The end of a laser welding head: it directs argon onto the seam and lets the beam through. It is the part nearest the melt.

The flat end of the tube that holds it is the datum, and distances run toward the weld.
- The tube's end is 33 mm across, with an M20×1 thread 11 mm deep.
- The beam comes to its focus about 65 mm away. It narrows evenly, and is 10 mm wide 220 mm before the focus. It swings sideways, so leave at least 1 mm clear all round.
- Between the part and the seam at the focus, leave 5 to 10 mm.
- It should reach into corners, so the last 20 mm must be no more than 18 mm across.
- Argon comes at 0.1 bar.
- Spatter hits it constantly; operators wipe it off and unscrew the tip by hand.

300 a year for new heads.

So close to the melt, the tip has to lead heat away quickly and give spatter little to weld itself to. Copper does both, and it is nickel plated.

The tip is 57 mm long, which leaves about 8 mm to the seam. It starts with a 33 mm shoulder that closes flat on the tube, then tapers to 16 mm at 34 mm and to 13 mm near the end, where a 1 mm chamfer leaves 11 mm, so it reaches into corners.

Inside, a 12 mm passage narrows to 6 mm at 24 mm. There the beam is 10 × 41/220 = 1.9 mm wide, so 2 mm stays free all round. The last 33 mm is a straight bore, which steadies the argon before it leaves.

The M20×1 thread has a relief so that the shoulder seats. Thread and passage are turned first; then the tip is held by its thread in a bush while the cone is cut.

The model, in FreeCAD:

```python
"""Nozzle tip."""

import FreeCAD as App
import Part
from FreeCAD import Vector

NOZZLE_TIP = 57
TIP_SCREW = 20
TIP_RELIEF = (18.4, -2, 0)


def turned(profile):
    """Revolves a profile of (radius, level) about the z axis."""
    points = [Vector(radius, 0, level) for radius, level in profile]
    face = Part.Face(Part.makePolygon(points + points[:1]))
    return face.revolve(Vector(0, 0, 0), Vector(0, 0, 1), 360)


root, low, high = TIP_RELIEF
NOZZLE_TIP_PROFILE = [(9.5, -9), (TIP_SCREW / 2, -8.5), (TIP_SCREW / 2, low), (root / 2, low), (root / 2, high),
                      (16.5, 0), (16.5, 3), (8, 34), (6.5, NOZZLE_TIP - 1), (5.5, NOZZLE_TIP),
                      (3, NOZZLE_TIP), (3, 24), (6, 24), (6, -9)]

result = turned(NOZZLE_TIP_PROFILE)
Part.show(result)
```
